Coils are wound straight onto a servo motor's stator stack, and at each end something must keep the wire off the steel and in place. Sizes are from the stack's end face and the motor's axis.

- Twelve teeth, 2.6 mm wide, from radius 10 to 15.7 mm; the slots end in flats 15.7 mm from the axis.
- On one end face six bumps, 1 mm wide and 0.18 mm high, stand at radius 16.2 mm behind every second tooth.
- Slot films run 0.8 mm past the face along each tooth.
- Coil ends build up 1.7 mm.
- At the rear end, 24 square pins of 0.5 mm stand at radius 16.45 mm, 4 degrees either side of each tooth, and hold the wire ends.
- Room: 35.1 mm diameter and 3 mm high. A 20 mm mandrel passes through.
- Windings reach about 100 °C.
- 200,000 a year, for both ends.

One moulding serves both ends, so one mould makes all 200,000; at the front its pin holes get no pins. Glass-filled PBT insulates and stays stiff at 100 °C.

A bed 0.8 mm thick and as wide as the tooth lies under each coil end, level with the end of the slot film. Inside it stands a cheek 0.8 mm thick and 3 mm high, which stops the wire from sliding into the bore. Its inner face, at 20.1 mm diameter, clears the mandrel. Outside, a rim 2.5 mm high matches bed plus coil, and its twelve inner flats follow the slots.

The pins measure 0.71 mm across corners and go 1.7 mm deep into 0.73 mm holes. Only about 0.35 mm of plastic lies inside each hole, too little for a press fit, so they are bonded. Six pockets in the back, 1.2 mm wide and 0.3 mm deep, clear the stack's bumps.

The part in CadQuery (millimetres):

```python
"""Insulator."""

from math import cos, radians, sin
import cadquery as cq

SLOTS = 12
TOOTH_W = 2.6
TOOTH_TO = 15.7
LOCK_R = 16.2
LOCK_POCKET = (1.2, 0.3)
HALF_PITCH = 180 / SLOTS
TOOTH_ANGLES = [(2 * k + 1) * HALF_PITCH for k in range(SLOTS)]  # a slot lies on the x axis, and the teeth half a pitch either side
COIL_FROM = 10.7
COIL_END = 1.7
INSULATOR_D, INSULATOR_BORE, INSULATOR_T, CHEEK_H = 34.7, 20.1, 0.8, 3
CHEEK_TO = INSULATOR_BORE / 2 + INSULATOR_T
RIM_H = INSULATOR_T + COIL_END
PIN_HOLE = 0.73
PIN_DEPTH = 1.7
PIN_R = 16.45
PIN_ANGLE = 4
PIN_ANGLES = [tooth + side * PIN_ANGLE for tooth in TOOTH_ANGLES for side in (-1, 1)]


def polar(r, angle):
    return r * cos(radians(angle)), r * sin(radians(angle))


LOCKS = [polar(LOCK_R, a) for a in TOOTH_ANGLES[::2]]


def make_insulator():
    """An end ring of the stator: a bed under each coil's end, a cheek inside it and a rim outside it."""
    bore = cq.Workplane("XY").circle(INSULATOR_BORE / 2).extrude(CHEEK_H)
    pins = (
        cq.Workplane("XY", origin=(0, 0, RIM_H))
        .pushPoints([polar(PIN_R, a) for a in PIN_ANGLES])
        .circle(PIN_HOLE / 2)
        .extrude(-PIN_DEPTH)
    )
    pockets = cq.Workplane("XY").pushPoints(LOCKS).circle(LOCK_POCKET[0] / 2).extrude(LOCK_POCKET[1])
    return (
        cq.Workplane("XY")
        .circle(INSULATOR_D / 2)
        .polygon(SLOTS, 2 * TOOTH_TO / cos(radians(HALF_PITCH)))
        .extrude(RIM_H)
        .polarArray((COIL_FROM + TOOTH_TO) / 2, HALF_PITCH, 360, SLOTS)
        .rect(TOOTH_TO - COIL_FROM, TOOTH_W)
        .extrude(INSULATOR_T)
        .polarArray(CHEEK_TO - COIL_END / 2, HALF_PITCH, 360, SLOTS)
        .rect(COIL_END, TOOTH_W)
        .extrude(CHEEK_H)
        .cut(bore)
        .cut(pins)
        .cut(pockets)
    )


result = make_insulator()
```
